Two of these folding blades form a spraying drone's clockwise propeller, seen from above. Each turns on a 12 mm sleeve, 37 mm from the shaft, between plates 16.5 mm apart that also hold 1.5 mm of washers. A 7 mm post, 21.5 mm from the pivot toward the shaft, ends the folding; at least 90° each way is needed. A pair must lift 94 N at 2,100 rpm and 180 N at 2,900 rpm for seconds. The neighbouring propeller's shaft is 1,051 mm away, and both are the same size. Rain, spray and sun act on the blade, and it must not flutter when damp. The maker can't laminate composites and needs 2,000 a year.

Lift at low speed wants the largest propeller that fits: 1,016 mm leaves 35 mm to its neighbour. At this volume I mould the blade in PA6-GF30, gated at a flat on the eye's heel so that the fibres run outward.

With about 0.12 kg centred 0.2 m from the shaft, the pull at 2,900 rpm is 0.12 x 0.2 x 304² = 2.2 kN. The eye is 34 mm across and 15 mm thick, with a 12.2 mm bore. Through bore and core holes about 269 mm² remains, or 8 MPa on average. The local peak is several times higher and needs a spin test. So does the grooved neck, and at full lift: 55 mm from the pivot only about 180 mm² carries 2.1 kN, or 12 MPa, and the lift's bending may well add more than that. Each blade's 90 N acts about 0.27 m further out, which makes 24 N m. The pull relieves much of it, but even a tenth, on a section modulus of about 150 mm³, adds 16 MPa. The eye clears the post by 1 mm.

So thick a ring would sink or void in the mould, so eight 2 mm holes core it, and three grooves core the neck from below.

The neck flows into the blade without a step. Further out the section has a full nose and a tail thinning to 0.8 mm. Mass near the leading edge helps against flutter, but its centre still lies just over a third of the chord back, behind the lift at a quarter. So flutter isn't ruled out when the nylon has softened with moisture: damp blades must run at 2,900 rpm without it before any fly.

The part in FreeCAD (millimetres):

```python
"""Blade CW."""

import math
import FreeCAD as App
import Part
from FreeCAD import Vector

EYE_R = 17
EYE_T = 15
EYE_TAPER = 11.5
EYE_CORE_D, EYE_CORE_R, EYE_CORES, EYE_CORE_PITCH = 2, 12, 8, 34  # holes round the heel core the eye's thick ring
BLADE_SLEEVE_D = 12
BLADE_NECK, BLADE_DRAFT, BLADE_HEEL = 14, 1, EYE_R - 0.5  # the heel is a flat for the gate
BLADE_NECK_Y = (EYE_R - BLADE_NECK * math.sin(math.radians(EYE_TAPER))) / math.cos(math.radians(EYE_TAPER))  # the eye's flanks run in to the neck on tangents
GROOVE_W, GROOVE_TOP, GROOVE_END = 2.8, 3, 95  # grooves core the root from below, keep 4 mm off the bore, and run out in its skin
GROOVES = [(-7.4, 9, -2.9), (0, 10.5, -1.4), (7.4, 9, 0)]  # y, x of the start, z of the floor at the end
BLADE_ROWS = [(BLADE_NECK, BLADE_NECK_Y, -BLADE_NECK_Y, 0, 0, EYE_T, EYE_T), (32, 13.3, -14, 0.5, -0.8, 12, 6), (55, 15.5, -20, 3, -4, 8, 2), (90, 22, -38, 6, -11, 5.8, 1.2),
              (138, 26, -50, 8, -17, 5, 1), (195, 25, -45, 6, -13, 4.5, 1), (260, 22, -39, 4.5, -10, 4.5, 0.8), (330, 19, -32, 3.5, -7, 4.5, 0.8),
              (400, 14, -24, 2, -5, 3.8, 0.8), (450, 8, -18, 0.5, -3.5, 2.4, 0.8), (471, 0, -13, -1, -2.5, 1.4, 0.8)]
BLADE_SHAPE = [(0, 0, 0), (0.04, 0.42, 0.7), (0.14, 0.82, 1), (0.32, 1, 1), (0.55, 0.86, 0.3), (0.8, 0.46, 0.05), (1, 0, 0)]
ROOT_CAMBER, AEROFOIL_CAMBER, BLADE_BLEND = 0.045, 0.025, (90, 260)  # of the chord; between these two rows the root's section turns into the aerofoil's
Y = Vector(0, 1, 0)


def cos(angle):
    return math.cos(math.radians(angle))


def tan(angle):
    return math.tan(math.radians(angle))


def line(a, b):
    return Part.LineSegment(a, b).toShape()


def arc(a, b, c):
    return Part.Arc(a, b, c).toShape()


def post(d, x, y, z0, z1):
    """An upright rod."""
    return Part.makeCylinder(d / 2, z1 - z0, Vector(x, y, z0))


def blade_skins(x, lead, trail, z_lead, z_trail, thick, land):
    """Points on the top and the underside of a cambered section; its edges are lands, drafted from their middles."""
    blend = min(1, max(0, (x - BLADE_BLEND[0]) / (BLADE_BLEND[1] - BLADE_BLEND[0])))
    camber = (ROOT_CAMBER + (AEROFOIL_CAMBER - ROOT_CAMBER) * blend) * (lead - trail) * min(1, (x - BLADE_NECK) / 70)
    back = land / 2 * tan(BLADE_DRAFT) / cos(EYE_TAPER)
    shape = [(t, root + (aerofoil - root) * blend) for t, root, aerofoil in BLADE_SHAPE]
    return [[Vector(x, lead - back + (trail - lead + 2 * back) * t, z_lead + (z_trail - z_lead) * t + 4 * camber * t * (1 - t) + side * (land + (thick - land) * full) / 2)
             for t, full in shape] for side in (1, -1)]


def blade_section(*row):
    x, lead, trail, z_lead, z_trail = row[:5]
    (top, under), nose, tail = blade_skins(*row), Vector(x, lead, z_lead), Vector(x, trail, z_trail)
    skins = []
    for points in (top, under):
        curve = Part.BSplineCurve()
        curve.interpolate(Points=points, Parameters=[0, 0.07, 0.18, 0.35, 0.57, 0.8, 1])
        skins.append(curve.toShape())
    return Part.Wire([skins[0], line(top[-1], tail), line(tail, under[-1]), skins[1], line(under[0], nose), line(nose, top[0])])


def eye_section(z):
    """The eye's outline at height z, drafted from its middle."""
    inset = abs(z) * tan(BLADE_DRAFT)
    r, heel = EYE_R - inset, BLADE_HEEL - inset
    neck_y = BLADE_NECK_Y - inset / cos(EYE_TAPER)
    heel_y = math.sqrt(r ** 2 - heel ** 2)
    flank_x, flank_y = r * math.sin(math.radians(EYE_TAPER)), r * cos(EYE_TAPER)
    neck = [Vector(BLADE_NECK, neck_y, z), Vector(BLADE_NECK, -neck_y, z)]
    flank = [Vector(flank_x, flank_y, z), Vector(flank_x, -flank_y, z)]
    gate = [Vector(-heel, heel_y, z), Vector(-heel, -heel_y, z)]
    return Part.Wire([
        line(neck[0], flank[0]),
        arc(flank[0], Vector(0, r, z), gate[0]),
        line(gate[0], gate[1]),
        arc(gate[1], Vector(0, -r, z), flank[1]),
        line(flank[1], neck[1]),
        line(neck[1], neck[0]),
    ])


def groove_section(y, x, z):
    """A slot that widens downward by its draft."""
    r = GROOVE_W / 2 + (EYE_T / 2 - z) * tan(BLADE_DRAFT)
    x0, x1 = x + GROOVE_W / 2, GROOVE_END - GROOVE_W / 2
    return Part.Wire([
        line(Vector(x0, y - r, z), Vector(x1, y - r, z)),
        arc(Vector(x1, y - r, z), Vector(x1 + r, y, z), Vector(x1, y + r, z)),
        line(Vector(x1, y + r, z), Vector(x0, y + r, z)),
        arc(Vector(x0, y + r, z), Vector(x0 - r, y, z), Vector(x0, y - r, z)),
    ])


def blade_groove(y, x, z_end):
    slot = Part.makeLoft([groove_section(y, x, z) for z in (EYE_T / 2, -EYE_T / 2 - 3)], True, True)
    slope = (z_end - GROOVE_TOP) / (GROOVE_END - x)
    x0, x1 = x - 5, GROOVE_END + 5
    below = Part.Face(Part.makePolygon([
        Vector(x0, -2 * EYE_T, -2 * EYE_T),
        Vector(x1, -2 * EYE_T, -2 * EYE_T),
        Vector(x1, -2 * EYE_T, GROOVE_TOP + slope * (x1 - x)),
        Vector(x0, -2 * EYE_T, GROOVE_TOP + slope * (x0 - x)),
        Vector(x0, -2 * EYE_T, -2 * EYE_T),
    ])).extrude(Y * (4 * EYE_T))
    return slot.common(below)


def make_blade_ccw():
    """z = 0 is the middle of the eye; it leads toward +y. The neck flows into the aerofoil without a step. Blades are weighed, and paired within 0.3 g."""
    eye = Part.makeLoft([eye_section(z) for z in (-EYE_T / 2, 0, EYE_T / 2)], True, True)
    aerofoil = Part.makeLoft([blade_section(*row) for row in BLADE_ROWS], True, False, False, 8)
    blade = eye.fuse(aerofoil).removeSplitter()
    cores = [post(BLADE_SLEEVE_D + 0.2, 0, 0, -EYE_T, EYE_T), *(blade_groove(*groove) for groove in GROOVES)]
    for i in range(EYE_CORES):
        angle = math.radians(180 + (i - (EYE_CORES - 1) / 2) * EYE_CORE_PITCH)
        cores.append(post(EYE_CORE_D, EYE_CORE_R * math.cos(angle), EYE_CORE_R * math.sin(angle), -EYE_T, EYE_T))
    return blade.cut(cores)


result = make_blade_ccw().mirror(Vector(0, 0, 0), Y)
Part.show(result)
```
